Three small supports hold up a floating table without friction. In each, this part rises on compressed air and carries a ball under the table.

Heights are from the top of the air bush, at mid-travel.

- Air bush: 12 mm bore, 35 mm long, needing a film of about 15 µm a side.
- Air at 5.3 bar acts from below (60 N). It must also pass up through the part to feed the ball's bearing.
- Ring magnet, bore 12.05 mm, 12 mm high: its lower face sits at 2.5 mm. It adds 35 N of lift.
- Ball: flat underside at 18 mm, with a blind hole 9.05 mm wide and 7 mm deep.
- A second magnet, 28 mm inside, starts at 3.5 mm. The pocket below it is 33 mm wide.
- Travel is ±0.95 mm at most.
- When the table is lifted off, the part must take the housing, about 0.5 kg, along with it.
- Thirty a year.

Everything sits on one axis, so this is a turned part, with its stem ground afterwards. It stands between two magnets and must not be drawn to either, hence 316 stainless.

The stem is 11.97 mm, which leaves 15 µm a side in the 12 mm bush. It reaches to 1 mm above the bush's lower end, so 34 mm is guided. The same diameter carries on upward as the seat for the ring magnet.

The collar does two jobs. It sets the magnet's height, and at 32 mm it is wider than the 28 mm opening above it, so it lifts the housing. The pocket is 3.5 mm high; a 1.5 mm collar leaves 1 mm above and below, just more than the 0.95 mm of travel, and never touches in use.

A 5.5 mm bore leads the air to the ball. The top steps down to a 9 mm pin, 6 mm long, bonded into the ball. The ball rests on the shoulder round this pin, which carries the 95 N at 2 MPa.

The part in CadQuery (millimetres):

```python
"""Plunger. Floats in the air bush, and leads the air up to the ball. Its collar seats the ring magnet, and takes the housing along when the table is lifted off.
z = 0 is the collar's underside, 1 mm above the top of the air bush at mid-travel."""

import cadquery as cq

FILM = 0.015  # of air, in the gravity compensator's bearings


class CARRIER:
    z, floor = 626, 11


class KEY_SEAT:
    t, sunk = 5.5, 0.5


class KEY:
    t = 7


class POT:
    h, stem, bush_l, ring_h, collar, ledge, free, pin, bore = 56.5, 12, 35, 12, 32, 41, 1, 9, 5.5


class AIR_BALL:
    under = 5


FLOOR_Z = CARRIER.z + CARRIER.floor
KEY_Z = FLOOR_Z - KEY_SEAT.sunk + KEY_SEAT.t + FILM
POT_Z = KEY_Z + KEY.t + FILM
PIVOT_Z = 713  # the centres of the spherical air bearings

r, pin, bore, collar = POT.stem / 2 - FILM, POT.pin / 2, POT.bore / 2, POT.h - POT.ring_h - POT.ledge - 2 * POT.free
seat = PIVOT_Z - AIR_BALL.under - POT_Z - POT.ledge - POT.free
plunger = (
    cq.Workplane("XZ")
    .polyline([(bore, -POT.bush_l), (r - 0.5, -POT.bush_l), (r, 0.5 - POT.bush_l), (r, 0), (POT.collar / 2, 0), (POT.collar / 2, collar), (r, collar),
               (r, seat), (pin, seat), (pin, seat + 5.5), (pin - 0.4, seat + 6), (bore, seat + 6)])
    .close()
    .revolve(360, (0, 0, 0), (0, 1, 0))
)

result = plunger
```
